Please design the deck under a robot's liquid tank. Datum: deck centre, front −y; sizes in mm.

Posts below, two M6 threads each, 20 apart: (±55, −65) along x, (±162, 55) along y. Posts above, likewise: (±132, ±62) along y; each may load the deck with 400 N when someone pushes the robot's head.

The full tank weighs 16 kg. It stands in a flat tray on the deck, over the front lower posts, and is held by M6 rods at (±112, −108) and (±112, 116).

Plug panels, 64 × 30 with their length along y, sit at (±162, −8) with sockets on both faces and M4 screws 76 apart. A 12 mm drain pipe passes at (89, 68).

The shell's inner radius is 198. During assembly a lug passes the back edge at y = 191, and two blocks bonded inside the shell pass at 19 and 161 degrees from +x, from 192 outward. A filter lifts out at 135 degrees from +x, from 175 outward. Warm air rises at the front. 300 a year.

Upper and lower posts are up to 77 mm apart across the deck, so the plate has to work in bending. Taking 100 mm of width less one countersink, 400 N × 77 mm on 5 mm of S235 gives about 85 MPa, well under its yield of 235 MPa. The plate is laser-cut, and threads are drilled in a jig.

A disc of 192 mm radius would clear the shell by 6 mm, but leave no gap to the shell's two blocks, which pass 192 mm out and could scrape on its edge. The radius is therefore 190 mm, which gives the blocks 2 mm and the shell 8 mm. Two straight cuts make way for what moves past: one 187 mm out at the back for the lug, one 172 mm out at 135 degrees for the filter. A notch 110 mm wide and 40 mm deep at the front lets warm air up.

The tray lies flat over the front lower posts, so the lower posts' screws are countersunk. Rods and plug panels get tapped holes, M6 and M4. Each panel has a 61 × 26 mm opening for its lower sockets.

The model, in FreeCAD:

```python
"""Tank deck."""

import math
import FreeCAD as App
import Part
from FreeCAD import Vector


def sin(angle):
    return math.sin(math.radians(angle))


def cos(angle):
    return math.cos(math.radians(angle))


def both(*points):
    """Each point and its mirror image in x."""
    return [(s * p[0], *p[1:]) for p in points for s in (1, -1)]


def four(x, y, y0=0):
    return both((x, y0 - y), (x, y0 + y))


DECK = 5
POST_W = 20
MIDDLE_POSTS = [*both((55, -65, 0)), *both((162, 55, 90))]
UPPER_POSTS = [(*p, 90) for p in four(132, 62)]
TANK_DECK_R = 190  # 2 clear of the blocks inside the shell
DECK_FLATS = ((135, 172), (90, 187))  # on the tank deck, for the filter and for the door's lug: angle, distance
PLUG_PANEL, PLUG_PANELS = (64, 30, 12), both((162, -8))  # in the tank deck: for the shells' leads, and for the mist unit's
SPILL_AT = (89, 68)
SPILL_HOLE = 15
TANK_Y = 4
RODS = four(112, 112, TANK_Y)
FAR = 600  # beyond every shell
CLEAR = {6: 6.6}  # clearance holes
SUNK = {6: 13.44}  # countersinks for ISO 10642
PANEL_SCREWS = [(x, y + dy) for x, y in PLUG_PANELS for dy in (38, -38)]


def post_holes(posts):
    return [(x + s * POST_W / 2 * cos(turn), y + s * POST_W / 2 * sin(turn)) for x, y, turn in posts for s in (1, -1)]


TANK_DECK_TAPS = {6: RODS, 4: PANEL_SCREWS}


def holes(*groups):
    """Round holes through the deck; each group is a diameter and its places."""
    return [Part.makeCylinder(d / 2, DECK, Vector(x, y, 0)) for d, places in groups for x, y in places]


def rounded_block(x, y, length, width, radius):
    """A block as thick as the deck, centred on x, y, with round upright edges."""
    block = Part.makeBox(length, width, DECK, Vector(x - length / 2, y - width / 2, 0))
    upright = [e for e in block.Edges if e.BoundBox.ZLength > DECK / 2]
    return block.makeFillet(radius, upright)


# the seam is turned to -y, where the way for the air removes it
deck = Part.makeCylinder(TANK_DECK_R, DECK).rotated(Vector(0, 0, 0), Vector(0, 0, 1), -90)

for angle, distance in DECK_FLATS:
    beyond = Part.makeBox(FAR, FAR, DECK, Vector(distance, -FAR / 2, 0))
    deck = deck.cut(beyond.rotated(Vector(0, 0, 0), Vector(0, 0, 1), angle))

deck = deck.cut(rounded_block(0, -TANK_DECK_R, 110, 80, 10))  # way for the electronics' warm air
deck = deck.cut([rounded_block(x, y, PLUG_PANEL[1] - 4, PLUG_PANEL[0] - 3, 2) for x, y in PLUG_PANELS])
deck = deck.cut(holes(*TANK_DECK_TAPS.items(), (CLEAR[6], post_holes(MIDDLE_POSTS + UPPER_POSTS)), (SPILL_HOLE, [SPILL_AT])))

# 90 degree countersinks, as deep as their radius; the tips are within the holes
sink = SUNK[6] / 2
deck = deck.cut([Part.makeCone(sink, 0, sink, Vector(x, y, DECK), Vector(0, 0, -1)) for x, y in post_holes(MIDDLE_POSTS)])

result = deck
Part.show(result)
```
